- Joins a motor to a small electric cylinder, in line, and encloses the coupling between them.
- Datum: the axis and the bearing block's rear face.
- The block has a centring rim of 41.94 mm, 3 mm proud, and four M6 threads on a 42 mm square, starting 4 mm below its face.
- The coupling is 30 mm in diameter, 31 mm over its screw heads, and lies from 11 to 46 mm behind the datum.
- An adapter with a 40 mm bore mounts 45 mm behind the datum, with four M4 screws at (±22.5, ±11) that reach 8.5 mm in.
- The coupling's rear clamp screw lies at 40.5 mm, 10 mm to the right as seen from the motor (+x), head up. A 3 mm hexagon key must reach it; the hole takes a 6 mm plug.
- Loads: 2.85 N m of torque, a motor of 1 kg.
- Room: 65 mm square. Dusty air; 400 a year.

Screw and motor shaft must share one axis, so both centring features belong to one piece. It is milled from 6061-T6, 56 mm square and 45 mm long, bored and anodised.

- In front, a 42 mm recess, 3.5 mm deep, fits over the block's rim.
- At the rear, a spigot of 39.94 mm, 3 mm long, centres the adapter.
- The 34 mm bore between them leaves the coupling 2 mm a side, and 1.5 mm at its screw heads.

The M6 screws go in from the rear. Their counterbores are 16 mm deep, so 40 mm screws reach about 7 mm into the threads, and the heads vanish under the adapter. The M4 threads sit between them, 10 mm deep.

A 6 mm hole from the top meets the clamp screw's axis. It passes the key but not the screw's head, so it serves for retightening.

The part in CadQuery (millimetres):

```python
"""Coupling housing."""

import math
import cadquery as cq

PITCH = {2: 0.4, 2.5: 0.45, 3: 0.5, 4: 0.7, 5: 0.8, 6: 1, 8: 1.25}
TAP_DRILL = {3: 2.5, 4: 3.3, 5: 4.2, 6: 5, 8: 6.8}
CLEARANCE = {2.5: 2.9, 3: 3.4, 4: 4.5, 5: 5.5, 6: 6.6, 8: 9}
COUNTERBORE = {3: 6, 4: 7.5, 5: 9, 6: 10.5, 8: 13.5}
DRILL_POINT = 118  # degrees
TAP_RUN_OUT = 3  # pitches of drilled hole under a blind thread
EDGE = 0.5  # broken edges and lead-ins
PILOT_PLAY = 0.06  # off every spigot's diameter


class Frame:
    """The sizes of one frame: the first of each pair is frame 75, the second frame 56."""

    def __init__(f, column):
        def pick(*pair):
            return pair[column]

        # Caps and barrel
        f.width, f.corner = pick(75, 56), pick(6.5, 5)
        # Frame 75 takes the flanges and feet of ISO 15552, size 63 (boss 45 d11, M8 on 56.5); frame 56 lies between two ISO sizes and takes the maker's own
        f.bolt, f.bolt_square = pick(8, 6), pick(56.5, 42)

        # Piston, ball screw and bearings
        f.retainer = pick(54, 42)
        f.drive_at = pick(12.5, 11)  # from the block's rear face

        # Servo flanges and shaft ends as in IEC 60072: pilot 60, circle 75, shaft 14 x 30 (70 class); pilot 40, circle 63, shaft 9 x 20 (55 class)
        f.motor_pilot = pick(60, 40)

        # Sizes and patterns that follow
        f.bolts = grid(f.bolt_square, f.bolt_square)


def grid(across, up):
    return [(-across / 2, -up / 2), (across / 2, -up / 2), (across / 2, up / 2), (-across / 2, up / 2)]


def thread_depth(screw, length, grip):
    """Full thread to two pitches beyond the tip of a screw that passes through grip."""
    return math.ceil(length - grip + 2 * PITCH[screw])


F56 = Frame(1)
HOUSING_LENGTH, FLANGE_THICKNESS = 45, 12
ACCESS_HOLE, ACCESS_DEPTH = 6, 19
HOUSING_BORE, HOUSING_RECESS, HOUSING_SPIGOT = 34, 3.5, 3
HOUSING_SCREW_SUNK = 16
FLANGE_SCREW, FLANGE_SCREW_LENGTH, FLANGE_SCREWS = 4, 16, grid(45, 22)
FLANGE_SCREW_SUNK = FLANGE_SCREW + EDGE
FLANGE_THREAD = thread_depth(FLANGE_SCREW, FLANGE_SCREW_LENGTH, FLANGE_THICKNESS - FLANGE_SCREW_SUNK)
COUPLING_HUB = 11
COUPLING_GAP = 13
CLAMP_AT = 10
CLAMP_Z = (COUPLING_GAP + COUPLING_HUB) / 2  # from the spider's middle
ACCESS_AT = F56.drive_at + COUPLING_HUB + COUPLING_GAP / 2 + CLAMP_Z  # over the motor hub's clamp screw


def turned(points):
    """A piece turned about Z from its half section, points (radius, z)."""
    return cq.Workplane("XZ").polyline(points).close().revolve(360, (0, 0), (0, 1))


def point_length(d):
    return d / 2 / math.tan(math.radians(DRILL_POINT / 2))


def tapped_hole(d, depth):
    """A blind thread with the drilled hole under it, from z = 0 downward."""
    drill = TAP_DRILL[d]
    drilled = depth + TAP_RUN_OUT * PITCH[d]
    return turned([(0, 0), (d / 2, 0), (d / 2, -depth), (drill / 2, -depth),
                   (drill / 2, -drilled), (0, -drilled - point_length(drill))])


f, end = F56, HOUSING_LENGTH + HOUSING_SPIGOT

spigot = (
    cq.Workplane("XY", origin=(0, 0, HOUSING_LENGTH))
    .circle((f.motor_pilot - PILOT_PLAY) / 2)
    .extrude(HOUSING_SPIGOT)
    .faces(">Z").edges().chamfer(EDGE)
)
bores = turned([
    (0, 0), (f.retainer / 2 + EDGE, 0), (f.retainer / 2, EDGE), (f.retainer / 2, HOUSING_RECESS), (HOUSING_BORE / 2, HOUSING_RECESS),
    (HOUSING_BORE / 2, end - EDGE), (HOUSING_BORE / 2 + EDGE, end), (0, end),
])
housing = (
    cq.Workplane("XY")
    .rect(f.width, f.width)
    .extrude(HOUSING_LENGTH)
    .edges("|Z").fillet(f.corner)
    .faces("<Z or >Z").edges().chamfer(EDGE)
    .union(spigot)
    .cut(bores)
    .copyWorkplane(cq.Workplane("XY", origin=(0, 0, HOUSING_LENGTH)))
    .pushPoints(f.bolts)
    .cboreHole(CLEARANCE[f.bolt], COUNTERBORE[f.bolt], HOUSING_SCREW_SUNK)
)

flange_hole = tapped_hole(FLANGE_SCREW, FLANGE_THREAD)
for x, y in FLANGE_SCREWS:
    housing = housing.cut(flange_hole.translate((x, y, HOUSING_LENGTH)))

# the key reaches the coupling's clamp screw through here
access = (
    cq.Workplane("XZ", origin=(CLAMP_AT, f.width / 2, ACCESS_AT))
    .circle(ACCESS_HOLE / 2)
    .extrude(ACCESS_DEPTH)
)
housing = housing.cut(access)

result = housing
```
